Our comparator's projection lens needs an aperture in its rear focus, so that the picture keeps its size when the work is slightly out of focus. Please design the piece that carries this aperture.

The focal length is 131 mm, the numerical aperture 0.05, and the lens sees 35.6 mm of the work. The piece sits at the bottom of a 42 mm bore, on a lip with a 38 mm opening. The rear lens rests on it, with its flat edge 5 mm in front of the lip. That edge is 41.9 mm across, and inside 37.6 mm the glass bulges 2.2 mm back toward the lip. The aperture has to lie 4 to 5 mm behind the lens's edge, on the bore's axis.

A ring at the front, tightened by hand, clamps the whole stack through this piece. Stray light must not reach the screen. Quantity: 200 a year.

The aperture follows from the optics: 2 × 0.05 × 131 = 13.1 mm, so I bore it to 13 mm.

The piece is a shallow cup, 5 mm high, with its floor on the lip and its rim under the lens. The floor is 1 mm thick, which puts the aperture 4 to 5 mm behind the lens's edge. The bulging glass still clears it by 5 - 1 - 2.2 = 1.8 mm.

A thin floor also matters for the light. Rays from the edge of the field cross the aperture at a slope of 17.8 / 131, so a 1 mm long hole shades only 0.14 mm of its width. A solid 5 mm disc would shade 0.7 mm and touch the glass.

The rim is 38 mm inside and 41.92 mm outside. It stands directly over the lip, so the clamping force does not bend the floor.

I turn it from 6061 aluminium, with outside and aperture in one chucking to keep them concentric, and anodise it black against stray light.

CAD program (CadQuery, mm):

```python
"""Lens stop. Stands in the rear focus, so that the image keeps its size out of focus"""

import cadquery as cq

RUN = 0.04
ELEMENT_D = 42
CLEAR_D = 38
STOP_L, STOP_T, STOP_D = 5, 1, 13

r, clear = ELEMENT_D / 2 - RUN, CLEAR_D / 2

result = (
    cq.Workplane("XY")
    .circle(r)
    .circle(STOP_D / 2)
    .extrude(STOP_T)
    .union(cq.Workplane("XY").circle(r).circle(clear).extrude(STOP_L))
)
```
